A pallet stacker's leg is joined to its mast by a flat cross tube, which needs a stiffening member on top. Design that member; 80 are needed a year.

Datum: the mast post's outer face, and the top of cross tube and leg.
- It starts at the post and lies on the cross tube up to 385 mm, then on the leg up to 475 mm.
- A 3 mm plate closes its outer end, flush with the leg at 475 mm.
- The leg pushes up with 4.3 kN at 430 mm. The member also takes 1.1 kN m of twist along its length.
- The carriage passes 126 mm ahead of the member's rear face.
- A sensor cable runs along the rear face. Its clips take M4 screws 50 mm up, at 245 and 375 mm.
- Dry indoor use.

Twist decides the section. An open channel of 100 × 40 × 6 would see about 545 MPa from 1.1 kN m, beyond S355. A closed tube of the same size sees 1.1 × 10⁶ / (2 × 34 × 94 × 6) = 29 MPa.

Bending adds 4.3 kN × 430 mm = 1.85 kN m. With the 100 mm side upright the tube has about 30,400 mm³, so 61 MPa. Together that is about 79 MPa, which leaves room for the higher stress at weld toes.

I use S355 hollow section, sawn to 472 mm so that the 3 mm end plate finishes flush at 475. It needs no forming, and it is welded and painted with the frame. The 6 mm wall also holds the two M4 threads for the cable clips directly, at mid-height of the rear face, so no nuts are needed inside a closed tube.

The width is set by what can be bought. A 30 mm wide tube would carry the loads at about 97 MPa, but 100 × 30 × 6 isn't a usual size, and 38 m a year is too little for a special rolling. 100 × 40 × 6 is a stock size with corners of about 12 mm, and the carriage clears it by 126 − 40 = 86 mm.

Two neighbours must suit this width, and I ask their designers for it. The end plate has to be 34 × 94 mm. The stiffener block, which is welded to the tube's front face and the cross tube, has to be 60 mm long, so that it ends on the flat of the cross tube, 100 mm ahead of the rear face.

The model, in FreeCAD:

```python
"""Upright beam.

It runs along z from the mast post's outer face. x points to the rear, and y = 0 is at mid-height, 50 mm above the top of the cross tube.
HALF_WIDTH, MAST_Y and CLIP_Y are measured from the stacker's middle.
"""

import FreeCAD as App
import Part
from FreeCAD import Vector

HALF_WIDTH = 760
BEAM_W, BEAM_H, BEAM_WALL, BEAM_R = 40, 100, 6, 12  # a stock hollow section
CAP_T = 3
CLIP_Y = (530, 660)
MAST_Y = 285


def rounded_bar(w, h, r, length):
    bar = Part.makeBox(w, h, length, Vector(-w / 2, -h / 2, 0))
    return bar.makeFillet(r, [e for e in bar.Edges if e.BoundBox.ZLength > length / 2])


def box_tube(w, h, wall, r, length):
    outer = rounded_bar(w, h, r, length)
    return outer.cut(rounded_bar(w - 2 * wall, h - 2 * wall, r - wall, length))


beam = box_tube(BEAM_W, BEAM_H, BEAM_WALL, BEAM_R, HALF_WIDTH - CAP_T - MAST_Y)
for y in CLIP_Y:  # M4 for the cable clips
    beam = beam.cut(Part.makeCylinder(4 / 2, BEAM_WALL, Vector(BEAM_W / 2, 0, y - MAST_Y), Vector(-1, 0, 0)))

result = beam
Part.show(result)
```
